A toy drone's arm must sit firmly at both ends of its swing and give way to a knock. This spring does both.
Datum: the arm's hinge axis, mm.
- A tooth on the arm, tip 5.15 from the axis, 1.7 wide with 0.5 corner radii, 4.7 high, passes the spring. At the stops it stands 16.5° to either side of the spring's middle.
- Seats: the spring's back rests on a plane 5.9 from the axis, on supports 11.7 apart, in a pocket 13.1 long.
- Two of these springs stand edge on edge, 5.4 of height each, and must not rub on each other where they bend.
- Play and give at the hinge take up about 0.15 of the lift.
- Wanted: about 15 N on the tooth at either stop, and release at about 95 N mm.
- Dropped in by hand, either edge up.
- Dry rooms; no rust, no grease. 400,000 a year.

Seat and tooth leave only 0.75 mm between them, so I use a flat leaf, 0.3 mm thick and 5 mm wide. On the 11.7 mm span that is about 61 N/mm, so a quarter of a millimetre of lift gives the 15 N.

A bump in the middle, 1.05 mm high with 45° flanks, puts the free crest 0.6 mm into the tooth's path. After play, 0.45 mm remains, and the crest stress is 6Etδ/L² ≈ 1,070 MPa. That is high, and above the 965 MPa or so at which full-hard 301 may already yield, so I use extra-hard 301 strip with a yield strength of at least 1,250 MPa, blanked along its grain, bend it to a 1.2 mm inside radius, and tumble off the burrs from which cracks would start. Its life still has to be tested, and so does the release torque.

The ends widen to 5.4 mm. Stacked leaves touch only there, and their bending parts stay 0.4 mm apart. The leaf is symmetrical, so either edge can go up. At 13.0 mm long it drops into its pocket freely.

The part in CadQuery (millimetres):

```python
"""Detent spring. A detent leaf, free, with its back on y = 0 and its bump toward +y."""

import math
import cadquery as cq

SPRING_T = 0.3
SPRING_L = 13.0
SPRING_W = 5.0
SPRING_END = (1.2, 5.4)  # the leaves of one side stand on each other by their wider ends
SPRING_CORNER_R = 0.2
SPRING_BEND_R = 4 * SPRING_T
SPRING_BUMP = 1.05
SPRING_RAMP = 45.0


def lean(height, angle):
    return height * math.tan(math.radians(angle))


def spring_outline(length):
    """The corners of a leaf of that length, seen on its face."""
    (end, wide), x = SPRING_END, length / 2
    quarter = [(x, wide / 2), (x - end, wide / 2), (x - 1.5 * end, SPRING_W / 2)]
    half = quarter + [(-u, v) for u, v in quarter[::-1]]
    return half + [(-u, -v) for u, v in half]


def spring_bump():
    """Half the width and the height of a leaf's bump, to the sharp corners of its middle line."""
    peak = SPRING_BUMP + (SPRING_BEND_R + SPRING_T / 2) * (1 / math.cos(math.radians(SPRING_RAMP)) - 1)
    return peak / lean(1, SPRING_RAMP), peak


def spring_bends(offset):
    """The ends of the three bends, from -x to +x, at that offset from the middle line."""
    (foot, peak), y = spring_bump(), SPRING_T / 2
    r = SPRING_BEND_R + y
    sin, cos = math.sin(math.radians(SPRING_RAMP)), math.cos(math.radians(SPRING_RAMP))
    flat = foot + lean(r, SPRING_RAMP / 2)
    inner, outer = r - offset, r + offset
    left = [
        (-flat, y + offset),
        (-flat + inner * sin, y + r - inner * cos),
        (-outer * sin, y + peak - r / cos + outer * cos),
    ]
    return left + [(-u, v) for u, v in left[::-1]]


back = spring_bends(-SPRING_T / 2)
front = spring_bends(SPRING_T / 2)[::-1]

outline = (
    cq.Workplane("XZ")
    .polyline(spring_outline(SPRING_L))
    .close()
    .extrude(2 * SPRING_BUMP, both=True)
    .edges("|Y")
    .fillet(SPRING_CORNER_R)
)

leaf = (
    cq.Workplane("XY")
    .moveTo(-SPRING_L / 2, 0)
    .lineTo(*back[0])
    .tangentArcPoint(back[1], relative=False)
    .lineTo(*back[2])
    .tangentArcPoint(back[3], relative=False)
    .lineTo(*back[4])
    .tangentArcPoint(back[5], relative=False)
    .lineTo(SPRING_L / 2, 0)
    .lineTo(SPRING_L / 2, SPRING_T)
    .lineTo(*front[0])
    .tangentArcPoint(front[1], relative=False)
    .lineTo(*front[2])
    .tangentArcPoint(front[3], relative=False)
    .lineTo(*front[4])
    .tangentArcPoint(front[5], relative=False)
    .lineTo(-SPRING_L / 2, SPRING_T)
    .close()
    .extrude(SPRING_END[1] / 2, both=True)
    .intersect(outline)
)

result = leaf
```
